The floor of a slope mower's electrics bay joins two 5 mm side plates, 962 mm apart inside, and carries 16 kg in wet, shaking work; 200 are needed a year. Measure x to the left from the machine's middle, y forward from the rear cover's inner face, and z up from the 40 mm cross tube beneath (axis y 102.5): the plates have 24.2 × 5.2 mm slots at y 45.5 and 175.5, and M6 cover screws enter at z 18, x −420, −40, 190, 245 and 420. M5 screws hold the control box (x 22 ± 90, y 85.5 ± 65), fuse box (x 172, y 90.5 ± 68), contactor (x 255, y 50.5 ± 20) and drivers (x ±410, y 135.5 ± 62), while two batteries, 158 mm wide about x −174.5 and reaching y 204, slide out rearward between M6 rods at x −260 and −89, y 145.5.

A wide, lightly loaded floor suits 2.5 mm S235, laser cut, folded and welded into the frame. It is a shallow channel 210.5 mm deep, just enough for the batteries behind its front lip. The two 30 mm lips stiffen the span between the plates, and the rear one gives the cover screws a face.

That lip would block the batteries, so it is cut away over 171 mm, bend included. This leaves 6.5 mm beside the pair. Tabs 24 mm long enter the side plates and fix the tray fore and aft before welding, while the cross tube sets its height.

The sheet is too thin to tap for M6, so the cover screws and battery rods get 8.7 mm holes for clinch nuts. The units have threads of their own and need only 5.5 mm clearance holes, with screws from below.

The model, in CadQuery:

```python
"""Tray. Its rear lip is open behind the batteries, so that they slide out.

The solid has y = 0 on the front lip's outer face and y rearward, so its y is 210.5 less the brief's; x and z are the brief's.
The constants give places in the whole machine, also with y rearward; TRAY_Y and TRAY_Z are the solid's origin there.
"""

import cadquery as cq

T_SKIN = 1.5
T_DECK = 2.5
T_SIDE = 5
CLEAR = {3: 3.4, 4: 4.5, 5: 5.5, 6: 6.6, 8: 9, 10: 11, 12: 13}
CLINCH = {6: (8.7, 11, 4)}  # hole, body, height
TAB = 24
PLATE_X = 486
INNER_X = PLATE_X - T_SIDE
TAIL_Y = 1187
TRAY_Y, TRAY_Z, TRAY_LIP, TRAY_TAB_Y = 975, 267, 30, (1010, 1140)
LID_SCREW_Z = 285
LID_SCREW_X = (-420, -40, 190, 245, 420)  # three for the rear lid, two for the switch panel
BATTERY_X = (-215, -134)
CLAMP_X = (BATTERY_X[0] - 45, BATTERY_X[1] + 45)
CLAMP_Y = 1040
BOX_AT = (22, 1100)
BOX_POSTS = [(x, y) for x in (-90, 90) for y in (-65, 65)]
DRIVER_AT = (410, 1050)
DRIVER_SCREW = 62
FUSE_BOX_AT = (172, 1095)
FUSE_BOX_SCREW = 68
CONTACTOR_AT = (255, 1135)
UNIT_SCREW = 20


def both(v):
    return (-v, v)


TRAY_UNITS = [(CONTACTOR_AT, UNIT_SCREW), (FUSE_BOX_AT, FUSE_BOX_SCREW), *[((x, DRIVER_AT[1]), DRIVER_SCREW) for x in both(DRIVER_AT[0])]]
TRAY_SCREWS = [(BOX_AT[0] + x, BOX_AT[1] + y) for x, y in BOX_POSTS] + [(x, y + v) for (x, y), reach in TRAY_UNITS for v in both(reach)]

t, deep = T_DECK, TAIL_Y - T_SKIN - TRAY_Y

battery_gap = (
    cq.Workplane("XY")
    .center(sum(CLAMP_X) / 2, deep)
    .rect(CLAMP_X[1] - CLAMP_X[0], 2 * 3 * t)
    .extrude(TRAY_LIP)
)
tabs = (
    cq.Workplane("XY")
    .pushPoints([(0, y - TRAY_Y) for y in TRAY_TAB_Y])
    .rect(2 * PLATE_X, TAB)
    .extrude(t)
)

result = (
    cq.Workplane("XY")
    .box(2 * INNER_X, deep, TRAY_LIP, centered=(True, False, False))
    .edges("|X and <Z")
    .fillet(2 * t)
    .faces(">Z or <X or >X")
    .shell(-t)
    .cut(battery_gap)
    .union(tabs)
    .copyWorkplane(cq.Workplane("XY"))
    .pushPoints([(x, CLAMP_Y - TRAY_Y) for x in CLAMP_X])
    .circle(CLINCH[6][0] / 2)
    .cutBlind(t)
    .pushPoints([(x, y - TRAY_Y) for x, y in TRAY_SCREWS])
    .circle(CLEAR[5] / 2)
    .cutBlind(t)
    .copyWorkplane(cq.Workplane("XZ", origin=(0, deep, 0)))
    .pushPoints([(x, LID_SCREW_Z - TRAY_Z) for x in LID_SCREW_X])
    .circle(CLINCH[6][0] / 2)
    .cutBlind(t)
)
```
